- The middle housing of a closed servo motor: it holds the stator, joins the two end brackets, and passes most of 166 W on to them and to still air.
- Datum: front end face and axis; the rear bracket's joint face is at 79.5 mm.
- Stator: steel, 121.2 ±0.055 mm outside, from 4.5 to 73.5 mm. Two notches 3.1 mm wide and 2.3 mm deep run along it at 90° and 180°, to fix its angle.
- Bracket spigots, 4.2 mm long: 120.09 mm in front, 121.09 mm behind.
- Each bracket has four M5 bolts at (-32.5, 59) and its quarter turns. They reach 12.9 mm in from the front and 11.9 mm from the rear.
- Must stay inside a 130 mm square, and leave room for M8 socket heads and their key at (±51.3, ±51.3).
- Peak torque 28.7 N m, at a frame temperature of 95 °C. Two labels, up to 28 mm wide, stick on the outside.
- 30,000 a year.

Everything outside runs straight from end to end, so one extruded section of 6063-T6 gives tube, ribs and fins together. 

The tube is 127 mm outside, which leaves a 3 mm wall over the 121 mm bore. It goes on hot with 0.2 mm of shrink, 0.125 at the least with a JS7 bore. At 95 °C the aluminium gives back 0.10 mm, so it still grips. The front 4.5 mm are bored to 120 mm to stop the stator. The shrink opens both ends by about 0.13 mm, which lets the larger spigots in. Two 3 mm pins, pressed in at 37 mm, enter its notches.

Each side has one solid rib, 11 mm wide, for the M5 threads at both ends. Opposite it stand three fins, 1.5 mm thick and 7 to 13 mm high. Both end at 64.5 mm, so the frame is 129 mm across. Between them the tube stays smooth for the labels, and the corners stay free for the M8 heads.

The model, in CadQuery:

```python
"""Frame."""

import math
import cadquery as cq

BOLT_TAP = (5, 0.8, 14.5, 17.5)
FRAME_Z, FRAME_L, FRAME_R = 18.5, 79.5, 63.5
RIB_AT, RIB_W, RIB_TOP = 32.5, 11, 64.5
RIB_GROOVE_W, RIB_GROOVE_DEPTH, RIB_GROOVE_PITCH = 3.2, 1, 4.7
FIN_T, FINS = 1.5, 3
BOLT_AT = (-RIB_AT, 59)
FRAME_BORE, FRAME_STEP_BORE, FRAME_STEP = 121, 120, 4.5  # the stator stops on the step
STOP_PIN_D, STOP_PIN_L, STOP_PIN_Z, STOP_PIN_ANGLES = 3, 5, 55.5, (90, 180)  # under the labels; they clock the stator
LEAD_IN = 0.5


def polar(radius, angle):
    return radius * math.cos(math.radians(angle)), radius * math.sin(math.radians(angle))


def turned(point, angle):
    c, s = polar(1, angle)
    return point[0] * c - point[1] * s, point[0] * s + point[1] * c


def pinwheel(point):
    return [turned(point, 90 * side) for side in range(4)]


def tapped_hole(places, thread, pitch, length, depth):
    return places.cboreHole(thread - pitch, thread, length, depth)


BOLT_HOLES = pinwheel(BOLT_AT)
FRAME_INSIDE = [(FRAME_BORE / 2 + LEAD_IN, FRAME_L), (FRAME_BORE / 2, FRAME_L - LEAD_IN), (FRAME_BORE / 2, FRAME_STEP), (FRAME_STEP_BORE / 2, FRAME_STEP),
                (FRAME_STEP_BORE / 2, LEAD_IN), (FRAME_STEP_BORE / 2 + LEAD_IN, 0)]


def rounded_bars(x, y, pitch, count, width, height):
    """A row of bars as long as the frame, with rounded corners."""
    return (
        cq.Workplane("XY")
        .pushPoints([(x + (i - (count - 1) / 2) * pitch, y) for i in range(count)])
        .rect(width, height)
        .extrude(FRAME_L)
        .edges("|Z")
        .fillet(0.5)
    )


def at_foot(edge):
    """Whether a rib or a fin meets the round outside at this edge."""
    c = edge.Center()
    return abs(math.hypot(c.x, c.y) - FRAME_R) < 1e-4 and abs(c.y) > 1


def frame_outside():
    """The outside of the extruded section."""
    rib = rounded_bars(-RIB_AT, RIB_TOP / 2, 0, 1, RIB_W, RIB_TOP).cut(
        rounded_bars(-RIB_AT, RIB_TOP, RIB_GROOVE_PITCH, 2, RIB_GROOVE_W, 2 * RIB_GROOVE_DEPTH)
    )
    fins = rounded_bars(RIB_AT, RIB_TOP / 2, (RIB_W - FIN_T) / (FINS - 1), FINS, FIN_T, RIB_TOP)
    body = cq.Workplane("XY").circle(FRAME_R).extrude(FRAME_L)
    for side in range(4):
        for bars in (rib, fins):
            body = body.union(bars.rotate((0, 0, 0), (0, 0, 1), 90 * side))
    return body.edges("|Z").filter(at_foot).fillet(0.6)


inside = (
    cq.Workplane("XZ")
    .polyline([(0, FRAME_L), *FRAME_INSIDE, (0, 0)])
    .close()
    .revolve(360, (0, 0, 0), (0, 1, 0))
)
frame = frame_outside().cut(inside)

top = cq.Workplane("XY", origin=(0, 0, FRAME_L))
bottom = cq.Workplane("YX")
frame = tapped_hole(frame.copyWorkplane(top).pushPoints(BOLT_HOLES), *BOLT_TAP)
frame = tapped_hole(frame.copyWorkplane(bottom).pushPoints([(y, x) for x, y in BOLT_HOLES]), *BOLT_TAP)

for angle in STOP_PIN_ANGLES:
    plane = cq.Plane(
        origin=(*polar(FRAME_R, angle), STOP_PIN_Z - FRAME_Z),
        xDir=(0, 0, 1),
        normal=(*polar(1, angle), 0),
    )
    frame = frame.copyWorkplane(cq.Workplane(plane)).pushPoints([(0, 0)]).hole(STOP_PIN_D, STOP_PIN_L)

result = frame
```
